Three of these connect neighbouring AA cells in a toy's battery box, 300,000 a year, each joining the plus pole of one cell to the minus end of the next at up to 1 A. Taking the box's floor and end wall as datum, the two cell axes are 14.9 mm apart and 7.15 mm above the floor. The plus pole, 5.1 mm across, comes to 1.5 mm from the end wall. At the minus end sits a coil spring of 4.4 mm inside diameter that presses with about 5 N and must stay on the contact when the cells are out. Along the end wall is a groove 27.3 mm wide and 1 mm deep, with lips 8 mm high that overlap each edge by about 1 mm. The floor is 1.6 mm thick and has a slot 3.2 by 0.7 mm midway between the cells, against the end wall.

The part needs conductivity, a little spring and a surface that stays clean, so it is stamped from 0.5 mm brass strip and nickel plated. At 26.9 by 11.2 mm the plate fills the groove with 0.2 mm at each side and slides down behind the lips. The end wall takes the spring's push, so the plate needs no stiffening.

Two eyelets, 1 mm high and 4.45 mm across, are drawn from the sheet on the cell axes. One takes the spring, whose 4.4 mm bore grips it and is crimped. The other reaches the plus pole: 0.5 + 1 = 1.5 mm from the wall. Since both are alike, the same contact serves all three places, whichever way round the cells lie.

A tag 3 mm wide passes through the floor and folds over behind it with a 0.25 mm inside radius. About 3.4 mm of it then lies flat and keeps the plate from lifting out.

CAD program (CadQuery, mm):

```python
"""Bridge contact."""

import math
import cadquery as cq

WALL = 1.6
CELL_D = 14.3
CELL_PITCH = 14.9
CONTACT_T, CONTACT_W, CONTACT_H, TAG_W, TAG_L, TAG_FOLD = 0.5, 12, 11.5, 3, 5.5, 0.25
CELL_SPRING_D, CELL_SPRING_WIRE = 5.4, 0.5
EYELET_D, EYELET_H = CELL_SPRING_D - 2 * CELL_SPRING_WIRE + 0.05, 1  # drawn from a contact: it carries a spring, or touches a cell's plus pole


def blank(corners, thickness):
    part = cq.Workplane("XY").polyline([c[:2] for c in corners]).close().extrude(thickness)
    for x, y, r in corners:
        part = part.edges(cq.selectors.NearestToPointSelector((x, y, thickness / 2))).fillet(r)
    return part


def contact_width(cells):
    return CONTACT_W + (cells - 1) * CELL_PITCH


def eyelet_places(cells):
    return [((k - (cells - 1) / 2) * CELL_PITCH, CELL_D / 2) for k in range(cells)]


def contact_outline(cells):
    """The floor of the battery box is at y = 0: the plate ends 0.3 mm above it, and the tag passes through it."""
    wide = contact_width(cells) / 2
    side = [(TAG_W / 2 - 0.3, -TAG_L, 0.4), (TAG_W / 2, -TAG_L + 1.3, 0.4), (TAG_W / 2, 0.3, 0.25), (wide, 0.3, 0.8), (wide, CONTACT_H, 1.5)]
    return side + [(-x, y, r) for x, y, r in side[::-1]]


def contact_blank(cells):
    places = cq.Workplane("XY").pushPoints(eyelet_places(cells))
    eyelets = places.circle(EYELET_D / 2).extrude(CONTACT_T + EYELET_H)
    bores = (
        cq.Workplane("XY")
        .pushPoints(eyelet_places(cells))
        .circle((EYELET_D - CONTACT_T) / 2)
        .extrude(CONTACT_T + EYELET_H)
    )
    return blank(contact_outline(cells), CONTACT_T).union(eyelets).cut(bores)


cells = 2

flat, start, arc = contact_blank(cells), TAG_FOLD - WALL, (TAG_FOLD + CONTACT_T / 2) * math.pi / 2
fold_z = CONTACT_T + TAG_FOLD
size = 2 * contact_width(cells)

# everything on the plate's side of the fold
plate_side = cq.Workplane("XY", origin=(0, start, 0)).box(size, size, size, centered=(True, False, True))
plate = flat.intersect(plate_side)

bend = (
    cq.Workplane("XZ", origin=(0, start, 0))
    .center(0, CONTACT_T / 2)
    .rect(TAG_W, CONTACT_T)
    .revolve(90, (0, fold_z - CONTACT_T / 2, 0), (-1, fold_z - CONTACT_T / 2, 0))
)

tag = (
    flat.cut(plate_side.translate((0, -arc, 0)))
    .translate((0, arc, 0))
    .rotate((0, start, fold_z), (-1, start, fold_z), 90)
)

result = plate.union(bend).union(tag)
```
